The face half of a toy robot's head. Eyes, microphone and front infrared receiver are loaded into it from behind. In mm: x from the middle, y forward from the seam, z above the floor.

- Rear half: meets it at y 0 on an outline 120 wide, from z 169 to 300, and must register with it. Its four screw wells meet this half's bosses at y 17, at x ±32, z 283 and x ±44.5, z 203.
- Dark visor: 82 wide, z 230 to 276. Face plate: 78 wide, z 188 to 228. Behind the wall, each has a flange that reaches 1.6 further all round. Both are put in from inside and mustn't push out.
- Light carrier: a plate with its front at y 27, pierced at x ±46.5, z 249 and x ±44.5, z 215.
- Ear caps: 42.6 across at z 242, trapped in the seam by 46.8 flanges.
- Neck post: 22 across, with 29 flanges at z 168.6 and 172.6. Its two lugs, 7 wide, reach 18.5 from the axis and stop the head at ±45°. A 20 x 1.5 O-ring in its groove at z 170.5 gives the friction.
- Pull on the head: 67 N.
- Yearly need: 100,000.

Since all contents enter from behind, the helmet is a deep ABS shell, injection moulded and open at the seam. Walls are 2.2 mm and lean with the draw. The crest is sunk by 1.1 mm, and the inside follows it there so the wall stays full.

Visor and face plate lap behind the edges of two windows, which leaves a bar only about 4 mm high between them. The light carrier, screwed to four bosses, clamps both panes from behind.

Four more bosses take 2.6 mm screws from the rear half. A tongue 1.5 mm high registers the two.

The floor is 3.8 mm thick, because it carries the head on the neck post and turns on its friction ring. Ribs on it meet the post's lugs face to face at 45°. Five fingers at each side back the ear cap's flange, so a push on the ear doesn't drive it inward.

The model, in build123d:

```python
"""Front helmet. Here y runs against the brief's: the seam is at y = 0 and the face lies toward -y."""

import math
from bisect import bisect
from functools import cache
from itertools import accumulate, pairwise
from build123d import *

DRAFT, RIB_DRAFT = 1.5, 0.6
PLAY = 0.15
LINE_W, LINE_DEPTH = 1.0, 0.6
RELIEF, LIP_H = 0.9, 1.5
BIG = 2.6
PILOT = 0.8  # of the screw's diameter
SPIGOT = 1.2  # a boss stands this far in the end of its well
RING_CORD = 1.5
RING_SQUEEZE = 0.25
HELMET_HALF = [(12, 169, 300, 60, 2.4), (24, 172, 297, 57.5, 2.4), (35, 176.5, 292.5, 53, 2.4), (44, 184, 287, 47, 2.3), (51, 196, 280, 39.5, 2.2), (56, 208, 273, 31.5, 2.1), (60, 217.5, 266.5, 24.5, 2.0)]
HELMET_ROWS = (*((-x, *rest) for x, *rest in HELMET_HALF[::-1]), *HELMET_HALF)
HELMET_WALL = 2.2
VISOR_WINDOW = [(0, 276.4, 300), (40.5, 273.6, 13), (41, 231.5, 9), (0, 229.8, 400)]
BEZEL, BEZEL_H = [(0, 279.6, 300), (44, 276.8, 16), (44.6, 228.9, 11), (0, 227.1, 400)], 0.8
FACE_WINDOW = [(0, 225.8, 400), (39, 227.7, 1), (37.6, 207, 60), (34.2, 191.5, 12), (0, 188, 130)]
CREST = [(0, 297, 70), (23.5, 292.2, 1.5), (25, 310), (0, 312)]
CREST_DEPTH = 1.1
CHEEK_LINE = [(50.4, 275), (51.8, 243, 150), (49, 217, 80), (44.6, 197.6)]
JAW_LINE, EAR_LINE = [(45, 199.4), (35.6, 195)], [(50.2, 268), (57, 263.8)]
TEMPLE_LINE = [(54.6, 269), (56, 260, 30), (56, 224, 40), (54, 212)]
CHIN_SLOT = [(11.6, 174.6), (14.4, 179.2), (26, 181, 20), (36, 185.4), (36.6, 183.6), (26.4, 179, 20), (15.8, 177.2), (13.8, 174)]
EAR_X, EAR_Z = 60, 242
EAR_STEPS = [(21.3, 56), (21.1, 61.2), (19.4, 62.6), (18.4, 62.7), (17.6, 64.4), (15.6, 65.3), (14.8, 65.4), (13.6, 67.4), (11.5, 68.2)]  # radius, x
EAR_FLAT = 22.2
EAR_RIB_Z = (-8, -4, 0, 4, 8)
HOUSING_Y = -27
HOUSING_SCREWS = [(46.5, 249), (-46.5, 249), (44.5, 215), (-44.5, 215)]
HELMET_SCREWS, HELMET_SEAT = [(32, 283), (-32, 283), (44.5, 203), (-44.5, 203)], -17
NECK_RING = 20
NECK_PAD = (168.6, 172.4)  # the helmet's floor
NECK_TOP = NECK_PAD[1] + 3.7
NECK_LUG_W = 7
NECK_RIB = (8, 11.4)
NECK_SWING = 45


def step(start, length, degrees):
    return start[0] + length * math.cos(math.radians(degrees)), start[1] + length * math.sin(math.radians(degrees))


LEAN = math.tan(math.radians(DRAFT))
SKETCH = {"x": Plane.YZ, "y": Plane.XZ, "z": Plane.XY}  # outlines are (y, z), (x, z) and (x, y)


def level(axis, at):
    return SKETCH[axis].offset(-at if axis == "y" else at)


def both(half):
    """A symmetric outline from its right half."""
    return [*half, *((-c[0], *c[1:]) for c in half[::-1] if c[0])]


def flipped(corners, hand):
    return [(hand * c[0], *c[1:]) for c in corners]


def rect(u0, u1, v0, v1, r=0):
    return [(u, v, r) if r else (u, v) for u, v in ((u0, v0), (u1, v0), (u1, v1), (u0, v1))]


def edges_of(corners, grow, closed=True):
    """The lines and arcs of an outline through corners (u, v) or (u, v, radius), moved outward by grow."""
    spots = [Vector(c[0], c[1]) for c in corners]
    turn = math.copysign(1, sum(a.cross(b).Z for a, b in pairwise(spots + spots[:1])))
    bends = []
    for before, spot, after, corner in zip(spots[-1:] + spots, spots, spots[1:] + spots[:1], corners):
        come, go = (spot - before).normalized(), (after - spot).normalized()
        half = math.atan2(come.cross(go).Z, come.dot(go)) * turn / 2
        out = (come + go if abs(half) < 1.57 else go).normalized().cross(Vector(0, 0, turn))
        spot, sign = spot + out * (grow / math.cos(half)), math.copysign(1, half)
        r = max(corner[2] + sign * grow, 0.2) if len(corner) > 2 else 0
        reach = r * abs(math.tan(half))
        bends.append((spot - come * reach, spot - out * (sign * r * (1 / math.cos(half) - 1)), spot + go * reach))
    edges = []
    for bend, following in pairwise(bends + bends[:1] * closed):
        if (bend[0] - bend[2]).length > 1e-6:
            edges.append(Edge.make_three_point_arc(*bend))
        edges.append(Edge.make_line(bend[2], following[0]))
    return edges


def outline(corners, grow=0.0):
    return Wire(edges_of(corners, grow))


def prism(corners, axis, start, end, draft=0.0, grow=0.0):
    """An outline drawn along an axis; it has its size at start and narrows by the draft toward end."""
    if not draft:
        return Solid.extrude(level(axis, start) * Face(outline(corners, grow)), level(axis, end).origin - level(axis, start).origin)
    shrink = abs(end - start) * math.tan(math.radians(draft))
    return Solid.make_loft([level(axis, start) * outline(corners, grow), level(axis, end) * outline(corners, grow - shrink)], ruled=True)


def turned(profile, axis="z", at=(0, 0)):
    """A body of revolution from corners (radius, place along the axis[, fillet])."""
    along, origin = Vector(*(float(axis == a) for a in "xyz")), SKETCH[axis].from_local_coords(at)
    across = Vector(0.6, 0, 0.8) if axis == "y" else Vector(0, 0, 1) if axis == "x" else Vector(1, 0, 0)
    return Solid.revolve(Plane(origin, across, across.cross(along)) * Face(outline(profile)), 360, Axis(origin, along))


def rod(axis, at, start, end, d, draft=0.0):
    """A round pin of diameter d at start, narrowing by the draft toward end."""
    return turned([(0, start), (d / 2, start), (d / 2 - abs(end - start) * math.tan(math.radians(draft)), end), (0, end)], axis, at)


def block(x0, x1, y0, y1, z0, z1):
    return Solid.make_box(abs(x1 - x0), abs(y1 - y0), abs(z1 - z0), Plane((min(x0, x1), min(y0, y1), min(z0, z1))))


def half_space(side, axis="y", start=0):
    return prism(rect(-400, 400, -400, 400), axis, start, side * 400)


def joined(first, *others):
    return first.fuse(*others) if others else first


def common(shape, other):
    return Compound(shape.intersect(other).solids())


def section(at, low, high, depth, full_low, full_high, tilt):
    """Half a section of a skin: an arch from low to high that leans in from the parting plane."""
    mid, half, fine = (low + high) / 2, (high - low) / 2, []
    for k in range(201):
        c, s, full = math.cos(k * math.pi / 200), math.sin(k * math.pi / 200), full_high if k < 100 else full_low
        r = (abs(c) ** full + abs(s) ** full) ** (-1 / full)
        fine.append((mid + (half - LEAN * depth * r * s) * r * c, depth * r * s * (0 < k < 200)))
    run = [0, *accumulate(math.dist(a, b) for a, b in pairwise(fine))]
    points = [between(run, fine, run[-1] * k / 12) for k in range(13)]
    ways = [Vector(tilt * way, -LEAN, way).normalized() * (run[-1] / 12) for way in (1, -1)]
    return Edge.make_spline([(at + tilt * h, u, h) for u, h in points], ways, parameters=list(range(13)), scale=False)


def between(places, values, place):
    k = min(max(bisect(places, place), 1), len(places) - 1)
    t = (place - places[k - 1]) / (places[k] - places[k - 1])
    return [a + (b - a) * t for a, b in zip(values[k - 1], values[k])]


@cache
def flowing(rows, grow):
    """Close rows on the smooth curves that the given rows guide, moved outward by grow."""
    rows = [(*r, r[-1])[:6] for r in rows]
    for _ in range(4):
        rows = [rows[0], *(between((0, 1), pair, t) for pair in pairwise(rows) for t in (0.25, 0.75)), rows[-1]]
    places, guides = [r[0] for r in rows], []
    for column, out in ((1, -1), (2, 1), (3, 1)):
        slopes = [math.atan2(b[column] - a[column], b[0] - a[0]) for a, b in zip(rows[:1] + rows, rows[1:] + rows[-1:])]
        moved = [(r[0] - out * grow * math.sin(s), r[column] + out * grow * math.cos(s)) for r, s in zip(rows, slopes)]
        moved = [m for k, m in enumerate(moved) if all(m[0] > earlier[0] for earlier in moved[:k])]
        guides.append(([m[0] for m in moved], moved))
    steps = [places[0] - grow + (places[-1] - places[0] + 2 * grow) * k / 200 for k in range(201)]
    return [(s, *(between(*g, s)[1] for g in guides), *between(places, rows, min(max(s, places[0]), places[-1]))[4:]) for s in steps]


def row_at(rows, grow, place):
    fine = flowing(rows, grow)
    return between([r[0] for r in fine], fine, place)


def rise(rows, grow, place, across):
    """How far a skin stands from the parting plane at a point."""
    _, low, high, depth, full, _ = row_at(rows, grow, place)
    height = 0
    for _ in range(6):
        share = abs(across - (low + high) / 2) / ((high - low) / 2 - LEAN * height)
        height = depth * max(1 - share**full, 0.001) ** (1 / full)
    return height


def half_body(arches, along, pull, side, ruled=False):
    """The solid under a loft of arches, laid along an axis and standing on the parting plane."""
    shell = Shell.make_loft([Wire([a]) for a in arches], ruled)
    rims = [e for e in shell.edges() if abs((e @ 0.5).Z) < 1e-4]
    across = sorted((e for e in shell.edges() if abs((e @ 0.5).Z) > 1e-4), key=lambda e: (e @ 0).X)
    ends = [(e, Edge.make_line(e @ 0, e @ 1)) for e in (across[0], across[-1])]
    solid = Solid(Shell([*shell.faces(), *(Face(Wire(end)) for end in ends), Face(Wire(rims + [chord for _, chord in ends]))]))
    x_dir, z_dir = (Vector(*(float(name == a) for a in "xyz")) for name in (along, pull))
    way = 1 if sum(z_dir.cross(x_dir)) > 0 else -1
    solid = Plane((0, 0, 0), x_dir, z_dir * way) * solid
    return solid if way == side else solid.mirror(SKETCH[pull])


@cache
def skin(rows, along, pull, side, grow=0.0):
    """One half of a sculpted body, lofted through its rows; grow moves its skin outward."""
    fine, count = flowing(rows, grow), min(2 * len(rows) + 5, 23)
    run = [0, *accumulate(math.hypot(b[0] - a[0], max(abs(b[c] - a[c]) for c in (1, 2, 3))) for a, b in pairwise(fine))]
    return half_body([section(*between(run, fine, run[-1] * k / (count - 1)), 0.6 * LEAN * (1 - 2 * k / (count - 1))) for k in range(count)], along, pull, side)


def stamp(rows, along, shape, height, base=0.0):
    """The bevelled tool for a relief on the front of a skin. shape: corners, or (x, z, diameter); a negative height sinks it."""
    way, bevel = math.copysign(0.3, height), abs(height) + 0.4

    def laid(inset, grow):
        if isinstance(shape, tuple):
            strokes = [[step(shape, shape[2] / 2 - inset, a + 30 * k) for k in range(7)] for a in (20, 200)]
        else:
            strokes = [[tuple(e @ (k / n))[:2] for k in range(n + 1)] for e in edges_of(shape, -inset) for n in [2 + int(e.length / 7)]]
        return [[(x, -rise(rows, grow, *((x, z) if along == "x" else (z, x))), z) for x, z in stroke] for stroke in strokes]

    wide, narrow = laid(-0.2, base - way), laid(bevel - 0.2, base + height + way)
    depths = [p[1] for stroke in wide + narrow for p in stroke]
    foot, tip = (max(depths) + 0.5, min(depths) - 0.5)[:: 1 if height > 0 else -1]
    flat = lambda strokes, y: [[(x, y, z) for x, _, z in stroke] for stroke in strokes]
    curve = lambda stroke: Edge.make_spline(stroke, parameters=list(range(len(stroke))))
    return Solid.make_loft([Wire([curve(stroke) for stroke in strokes]) for strokes in (flat(wide, foot), wide, narrow, flat(narrow, tip))], ruled=True)


def groove(rows, along, line, base=0.0):
    """The tool for a V-shaped panel line on the front of a skin."""
    path = Wire(edges_of(line, 0, closed=False))
    count = 2 + int(path.length / 3.5)
    on = lambda p, grow: (p.X, -rise(rows, base + grow, *((p.X, p.Y) if along == "x" else (p.Y, p.X))), p.Y)
    stations = [(path @ (k / count), (path % (k / count)).cross(Vector(0, 0, LINE_W * 0.8))) for k in range(count + 1)]
    return Solid.make_loft([Wire.make_polygon([on(p - side, 0.35), on(p, -LINE_DEPTH), on(p + side, 0.35)]) for p, side in stations])


def sunk(body, shapes):
    """What the shapes hold outside a skin that has been moved inward."""
    return joined(*shapes).cut(body)


def ring_bore(ring):
    return ring + 2 * (RING_CORD - RING_SQUEEZE)


def boss_d(screw):
    return screw + 2.7


def well_d(screw):
    return screw + 3.0


def boss(axis, at, seat, root, screw):
    """A screw boss from its seat back to its root, cored to the pilot size, with a lead-in."""
    way, r, pilot = math.copysign(1, root - seat), boss_d(screw) / 2, PILOT * screw / 2 + 0.02
    lean = abs(root - seat) * math.tan(math.radians(RIB_DRAFT))
    return turned([(pilot + 0.3, seat), (r - 0.3, seat), (r, seat + way * 0.3), (r + lean, root), (pilot - lean, root), (pilot, seat + way * 0.3)], axis, at)


def well(axis, at, seat, root, screw):
    """The tube of a screw well, whose end takes the boss."""
    way, r = math.copysign(1, root - seat), well_d(screw) / 2 + 1.2
    cup, lean = boss_d(screw) / 2 + 0.1, abs(root - seat) * math.tan(math.radians(RIB_DRAFT))
    return turned([(0, seat), (cup, seat), (cup + 0.2, seat - way * SPIGOT), (r, seat - way * SPIGOT), (r + lean, root), (0, root)], axis, at)


def inside(clip, side, shapes, axis="y"):
    """Bosses and ribs, trimmed where they run into the wall; past the parting plane they stand free."""
    return common(joined(*shapes), clip.fuse(half_space(-side, axis)))


def lip(outer, inner, side, axis="y", limit=None):
    """The rim between two skins, drawn LIP_H toward side."""
    rims = [body.faces().filter_by(SKETCH[axis]).sort_by(SortBy.AREA)[-1] for body in (outer, inner)]
    ring = Compound([Solid.extrude(face, level(axis, side * LIP_H).origin) for face in rims[0].cut(rims[1]).faces()])
    return common(ring, limit) if limit else ring


def helmet_skin(side, grow=0.0):
    return skin(HELMET_ROWS, "x", "y", side, grow)


def layer(near, far, shape):
    """The part of a shape that lies between two depths under the helmet's face."""
    return common(helmet_skin(-1, -near), shape).cut(helmet_skin(-1, -far))


def helmet_notches(side):
    """Seats of the neck and the ear caps, half in each shell."""
    return [rod("z", (0, 0), NECK_PAD[0] - 4, NECK_PAD[1] + 0.5, ring_bore(NECK_RING)), *(rod("x", (0, EAR_Z), h * (EAR_X - 3), h * (EAR_X + 4), 2 * (EAR_STEPS[0][0] + PLAY)) for h in (1, -1))]


@cache
def helmet_shell(side):
    """What the two helmet halves share: wall, crest, neck floor with its stops, ear seats and screw posts."""
    far, pad, swing = side * 70, NECK_PAD, math.radians(NECK_SWING)
    flange = (EAR_STEPS[0][1] - 0.5, EAR_X - HELMET_WALL)
    with BuildPart() as shell:
        add(helmet_skin(side))
        add(common(turned([(0, pad[0]), (ring_bore(NECK_RING) / 2 - 1, pad[0]), (16.5, pad[0] + 0.2), (18.5, pad[0] + 3), (0, pad[0] + 3)]), half_space(side)))
        lining = sunk(helmet_skin(side, -HELMET_WALL - CREST_DEPTH), [prism(both(CREST), "y", 0, far, -1, HELMET_WALL)])  # the wall keeps its thickness under the crest
        add(helmet_skin(side, -HELMET_WALL).cut(prism(rect(-40, 40, pad[1] - 20, pad[1]), "y", 0, far, -RIB_DRAFT), lining), mode=Mode.SUBTRACT)
        add(sunk(helmet_skin(side, -CREST_DEPTH), [prism(both(CREST), "y", 0, far, -1)]).cut(half_space(-side, "y", -side)), mode=Mode.SUBTRACT)
        beyond = [*((x, side * (x * math.sin(swing) + NECK_LUG_W / 2) / math.cos(swing)) for x in (0, 20)), (0, side * 50)]
        ribs = [common(prism(flipped(rect(*NECK_RIB, pad[1] - 3, NECK_TOP), h), "y", side * 10, side * 34, -RIB_DRAFT), prism(flipped(beyond, h), "z", 160, 180)) for h in (1, -1)]  # each meets a lug of the neck post face to face
        for h in (1, -1):  # fingers behind each ear cap's flange
            for z in (EAR_Z + up for up in EAR_RIB_Z):
                finger = prism(flipped(rect(flange[0] - 3.2, EAR_X, z - 0.6, z + 0.6), h), "y", side * 16, side * 40, -RIB_DRAFT)
                ribs.append(finger.cut(block(h * (flange[0] + 0.4), h * 70, 0, side * (EAR_FLAT + 0.1), z - 2, z + 2)))
        posts = [(boss if side < 0 else well)("y", at, HELMET_SEAT, side * 45, BIG) for at in HELMET_SCREWS]
        add(inside(helmet_skin(side, -1.6), side, ribs + posts))
        add(helmet_notches(side), mode=Mode.SUBTRACT)
    return shell.part


def helmet_lip(side):
    """The tongue on the front half and its rebate in the rear, between neck, ears and crest."""
    near, far = (1.2, 2.15) if side < 0 else (1.05, 2.8)
    more = 0 if side < 0 else 0.4
    limit = Compound([block(h * (x0 - more), h * (x1 + more), -5, 5, z0, z1) for h in (1, -1) for x0, x1, z0, z1 in ((28, 54, 242, 310), (24, 55, 160, 241))])
    return lip(helmet_skin(-1, -near), helmet_skin(-1, -far), 1, limit=limit)


def helmet_windows():
    return [prism(both(window), "y", -25, -70, -0.6, -0.25) for window in (VISOR_WINDOW, FACE_WINDOW)]


with BuildPart() as helmet:
    add(helmet_shell(-1))
    add(layer(-BEZEL_H, 1.6, stamp(HELMET_ROWS, "x", both(BEZEL), BEZEL_H)))
    add(helmet_windows(), mode=Mode.SUBTRACT)
    add(sunk(helmet_skin(-1, -RELIEF), [prism(flipped(CHIN_SLOT, h), "y", -3, -50, -1) for h in (1, -1)]), mode=Mode.SUBTRACT)
    add(inside(helmet_skin(-1, -1.6), -1, [boss("y", at, HOUSING_Y, -50, BIG) for at in HOUSING_SCREWS]))
    add(helmet_lip(-1))
    add([groove(HELMET_ROWS, "x", flipped(line, h)) for h in (1, -1) for line in (CHEEK_LINE, TEMPLE_LINE)], mode=Mode.SUBTRACT)
    add([groove(HELMET_ROWS, "x", flipped(line, h), 0.1) for h in (1, -1) for line in (JAW_LINE, EAR_LINE)], mode=Mode.SUBTRACT)

result = helmet.part
```
